Outer side plate of an exoskeleton's right knee drive. Datum: knee axis, x forward, y up the thigh, in mm.

- Drive housing posts, on which the plate seats: M5 at (−42, 68) and (±30, 178); at (42, 68) a pin head, 8 across and 3 high, pushes sideways with 1.3 kN.
- Pulleys on the axis and at y = 112, the latter 37 across, stand 2 beyond the seat plane, into the plate. Their belt's tension must be felt with the plate on.
- The housing's round wall, outer radius 73, starts 7 inside the seat plane; the gap around the joint must be closed.
- Length bar, 42 × 6, at x = 44, from y = 102 up: M4 at x 32 and 56, y 114 and 150. It pulls with 1.1 kN.
- M8 release button at (0, 27); cap with 16 mm spigot on the axis; 5 mm stud at (14, 160).
- Thigh cover, on the outer face: M3 at (14, 51), (14, 114) and (−19, 157).
- Front strip, which closes the front from y = 21 up: two tabs, 12 × 2, reach 2 into the plate at x = 72.4, y 45 and 170.
- 50 a year.

The pulleys reach 2 mm into this plate, so I make it 6 mm thick in 7075 and pocket it to a 3 mm web around belt and pulleys. That leaves them 1 mm of air. A window of 37 × 56 mm through the web lets a finger reach the belt.

Around the joint a thin rim, 4.5 mm wide and 7 mm high, rises from the inner face and meets the housing's wall.

Three posts are held by countersunk M5 screws. The fourth only pushes sideways, so its pin head lies in a blind bored seat 3.3 mm deep: 1.3 kN on 8 × 3 mm is 54 MPa, and nothing shows outside.

The length bar sits in a channel 1.5 mm deep and 42.2 mm wide, which locates it. Its four M4 threads go through the 4.5 mm left below.

The plate is milled from both sides, the outer face first, and anodised. Shallow panels, 1.2 mm deep, mark the outer face; they leave 1.8 mm where they lie over the pocket, and 1.5 mm under the pin's seat.

CAD program (build123d, mm):

```python
"""Outer knee plate right.

Drawn about the knee axis with x forward but y down the thigh, so the brief's y is -y here.
Z runs inward from the outer face; the posts' seat plane is z = 6.
"""

import math
from functools import cache
from build123d import *

THIGH = 380
JOINT_R, FORK = 75, 60
OUTER_T, INNER_T, WEB, RIM_Z = 6, 5.5, 3, 13
INNER_Z = FORK - INNER_T
HALF_THIGH = THIGH / 2
PANEL_R, PANEL_DEPTH = 60, 1.2
ZERO_HOLES, BUTTON_HOLES = [(-12, 25), (-12, 60)], [(-13, -41.5), (4, -41.5)]
CAP_SPIGOT = 16
BUTTON_Y = -27
BAR_X = 44
BAR_W = 42
BAR_SUNK = 1.5
BAR_TOP = 16
BAR_END = -278
BAR_SCREWS = [(x, y) for x in (-12, 12) for y in (-230, -266)]
BRIDGE_Y = -133
BRIDGE_SPAN = 26
REAR_STUD, FRONT_STUD = (BAR_X - BRIDGE_SPAN, BRIDGE_Y), (BAR_X + BRIDGE_SPAN, BRIDGE_Y)
COVER_TOP = -45
COVER_SCREWS, SHORT_COVER_SCREW = [(14, -51), (-19, -157)], (14, -114)
CUFF_STUD, SPACER_D = (14, -160), 8
STRIP_X = {"hip": 72, "knee": 72.4}
STRIP_ENDS = (-21, 0.4 - HALF_THIGH)
STRIP_GAP = SPACER_D / 2 + 0.1
STRIPS = {"hip": {"Hip strip": ((STRIP_ENDS[0], BRIDGE_Y + STRIP_GAP), (-45, -105)), "Shutter strip": ((BRIDGE_Y - STRIP_GAP, STRIP_ENDS[1]), (-156, -178))},
          "knee": {"Front strip": (STRIP_ENDS, (-45, -170))}}  # ends and tabs
MOTOR_Y = -112
RING_R, RING_WALL = 73, 2.5
POSTS = [(-42, -68), (42, -68), (-30, -178), (30, -178)]
PINNED_POST = POSTS[1]
POST_PIN_D = 8
POST_PIN_SEAT = 3.3
PITCH = {2.5: 0.45, 3: 0.5, 4: 0.7, 5: 0.8, 6: 1, 8: 1.25, 10: 1.5}  # ISO 261, coarse
CLEAR = {2.5: 2.9, 3: 3.4, 4: 4.5, 5: 5.5, 6: 6.6, 8: 9}  # ISO 273, medium
LEAD_IN = 0.4
CUT, KEEP = Mode.SUBTRACT, Mode.INTERSECT
X, Y, Z = Vector(1, 0, 0), Vector(0, 1, 0), Vector(0, 0, 1)
BELOW = (Align.CENTER, Align.CENTER, Align.MAX)


def level(z):
    return Plane.XY.offset(z)


def seat(at, out, x=None):
    """Where a screw bears or a hole begins: Z points out of the work."""
    return Location(Plane(at, x_dir=x or (Y if abs(Vector(out).X) > 0.9 else X), z_dir=out))


def seats(points, z, out):
    return [seat((x, y, z), out) for x, y in points]


def span(x0, x1, y0, y1, r=0, mode=Mode.ADD):
    with Locations(((x0 + x1) / 2, (y0 + y1) / 2)):
        if r:
            RectangleRounded(abs(x1 - x0), abs(y1 - y0), r, mode=mode)
        else:
            Rectangle(abs(x1 - x0), abs(y1 - y0), mode=mode)


def discs(points, d, mode=Mode.ADD):
    with Locations(*points):
        Circle(d / 2, mode=mode)


def annulus(outer, inner, at=(0, 0)):
    discs([at], outer)
    discs([at], inner, CUT)


def slot(a, b, w, mode=Mode.ADD):
    with Locations(((a[0] + b[0]) / 2, (a[1] + b[1]) / 2)):
        SlotCenterToCenter(math.dist(a, b), w, rotation=math.degrees(math.atan2(b[1] - a[1], b[0] - a[0])), mode=mode)


def polygon(points, mode=Mode.ADD):
    area = sum(a[0] * b[1] - a[1] * b[0] for a, b in zip(points, [*points[1:], points[0]]))
    Polygon(*(points if area > 0 else points[::-1]), align=None, mode=mode)


def corners(sketch, inside):
    """The inside or the outside corners of a sketch."""
    found = []
    for face in sketch.faces():
        for vertex in face.vertices():
            p = Vector(vertex)
            ways = [e % t * (1 - 2 * t) for e in face.edges() for t in (0, 1) if (e @ t - p).length < 1e-4]
            if len(ways) == 2 and (between := ways[0] + ways[1]).length > 0.05 and face.is_inside(p + between.normalized() * 0.05) != inside:
                found.append(vertex)
    return found


def block(x0, x1, y0, y1, z0, z1, r=0, mode=Mode.ADD):
    with BuildSketch(level(min(z0, z1))) as plan:
        span(x0, x1, y0, y1, r)
    extrude(plan.sketch, abs(z1 - z0), mode=mode)


def drilled(places, d, depth):
    with Locations(*places):
        Cylinder(d / 2, depth, align=BELOW, mode=CUT)


def bored(places, d, depth, mouth=LEAD_IN):
    """A seat with its lead-in."""
    with Locations(*places):
        Cylinder(d / 2, depth, align=BELOW, mode=CUT)
        Cone(d / 2 - 0.2, d / 2 + mouth, mouth + 0.2, align=BELOW, mode=CUT)


def countersunk(places, size, depth):
    """For ISO 10642."""
    bored(places, CLEAR[size], depth, (2.24 * size - CLEAR[size]) / 2)


def tapped(places, size, depth, blind=True):
    drilled(places, size, depth)
    if blind:
        drilled(places, size - PITCH[size], depth + 3 * PITCH[size])


MOTOR = (0, MOTOR_Y)
KNEE_BAR_SCREWS = [(BAR_X + x, -THIGH - y) for x, y in BAR_SCREWS]


def channel_end(joint):
    return BAR_TOP + 1 if joint == "hip" else 0.1 - THIGH - BAR_END


def post_seats(joint, z, out, front=1):
    """The front screws lie under the bar."""
    return [seat((front * x, y, z - out.Z * BAR_SUNK * (x > 0)), out) for x, y in POSTS if x < 0 or y < channel_end(joint)]


def cover_screws(joint, out):
    """Inside the knee, the cuff's bracket takes the place of one screw."""
    return COVER_SCREWS if joint == "hip" else COVER_SCREWS[:1] if out.Z > 0 else [*COVER_SCREWS, SHORT_COVER_SCREW]


@cache
def plate_outline():
    with BuildSketch() as outline:
        Circle(JOINT_R)
        span(-JOINT_R, JOINT_R, -JOINT_R, COVER_TOP, mode=CUT)
        polygon([(JOINT_R, 9), (JOINT_R, -HALF_THIGH), (-36.5, -HALF_THIGH), (-36.5, -95), (-48, -74), (-48, 0), (JOINT_R - 9, 27)])
        fillet(corners(outline.sketch_local, True), 3.2)
    return outline.sketch


@cache
def plate_panels(joint):
    with BuildSketch() as panels:
        span(-JOINT_R, -29, -28, JOINT_R)
        span(-2, JOINT_R, 20 if joint == "hip" else 16, JOINT_R)
        Circle(PANEL_R, mode=KEEP)
        Circle(26, mode=CUT)
        if joint == "knee":
            span(28, 64, -92, -8)
        fillet(corners(panels.sketch_local, False), 3.2)
    return panels.sketch


def plate_face(joint, z, out):
    """What the outer and the inner plate share: panels, the bar's channel, and the holes."""
    extrude(level(z) * plate_panels(joint), PANEL_DEPTH, dir=-out, mode=CUT)
    block(BAR_X - BAR_W / 2 - 0.1, BAR_X + BAR_W / 2 + 0.1, -HALF_THIGH - 10, channel_end(joint), z, z - out.Z * BAR_SUNK, 4.2, CUT)
    bored(seats([(0, 0)], z, out), CAP_SPIGOT, OUTER_T, 0.3)
    drilled(seats(ZERO_HOLES, z, out), 3.4, OUTER_T)
    countersunk(post_seats(joint, z, out), 5, OUTER_T)
    tapped(seats(cover_screws(joint, out), z, out), 3, OUTER_T, blind=False)
    if joint == "knee":
        tapped(seats(KNEE_BAR_SCREWS, z, out), 4, OUTER_T, blind=False)
        drilled(seats([CUFF_STUD], z, out), CLEAR[5], OUTER_T)
        bored(seats([PINNED_POST], INNER_Z if out.Z > 0 else OUTER_T, -out), POST_PIN_D, POST_PIN_SEAT, 0.3)


def strip_slots(joint, z, depth):
    with BuildSketch(level(z)) as slots:
        for y in (y for _, tabs in STRIPS[joint].values() for y in tabs):
            slot((STRIP_X[joint], y - 6), (STRIP_X[joint], y + 6), 2.3)
    extrude(slots.sketch, depth, mode=CUT)


@cache
def outer_plate(joint):
    with BuildPart() as part:
        extrude(plate_outline(), OUTER_T)
        with BuildSketch(level(OUTER_T)):
            annulus(2 * JOINT_R, 2 * (RING_R - RING_WALL))
            span(-JOINT_R, JOINT_R, -JOINT_R, COVER_TOP, mode=CUT)
            span(0, JOINT_R, -JOINT_R, -20, mode=CUT)
        extrude(amount=RIM_Z - OUTER_T)
        with BuildSketch(level(WEB)) as room:  # for belt and pulleys
            Circle(68)
            span(-JOINT_R, JOINT_R, -JOINT_R, -40, mode=CUT)
            span(20, JOINT_R, -JOINT_R, 19, mode=CUT)
            span(-31, 20, -122, 0)
            span(-31, 11, -148, 0)
            fillet(corners(room.sketch_local, False), 5.2)
            discs([MOTOR], 41)
        extrude(amount=OUTER_T - WEB, mode=CUT)
        block(27, 61, -58, 12, WEB + 0.5, OUTER_T, 5.2, CUT)
        block(-27, 10, -118, -62, 0, WEB, 8.2, CUT)  # window to feel the belt's tension
        strip_slots(joint, OUTER_T, -2.2)
        plate_face(joint, 0, -Z)
        drilled(seats([(0, BUTTON_Y)], 0, -Z), 8.2, WEB)
        drilled(seats(BUTTON_HOLES if joint == "hip" else BUTTON_HOLES[:1], 0, -Z), 3.4, WEB)
        with BuildSketch():  # groove along the front edge
            slot((JOINT_R - 5, 9), (JOINT_R - 5, BRIDGE_Y + 12), 2.3)
        extrude(amount=PANEL_DEPTH, mode=CUT)
        if joint == "hip":
            tapped(seats([REAR_STUD], 0, -Z), 5, OUTER_T, blind=False)
            drilled(seats([FRONT_STUD], 0, -Z), CLEAR[5], OUTER_T)
        else:
            with BuildSketch():  # lets a finger under the tip of the lever that clamps the length bar
                slot((JOINT_R - 5, -180), (JOINT_R - 5, -165), 6.4)
            extrude(amount=2.2, mode=CUT)
    return part.part


result = outer_plate('knee')
```
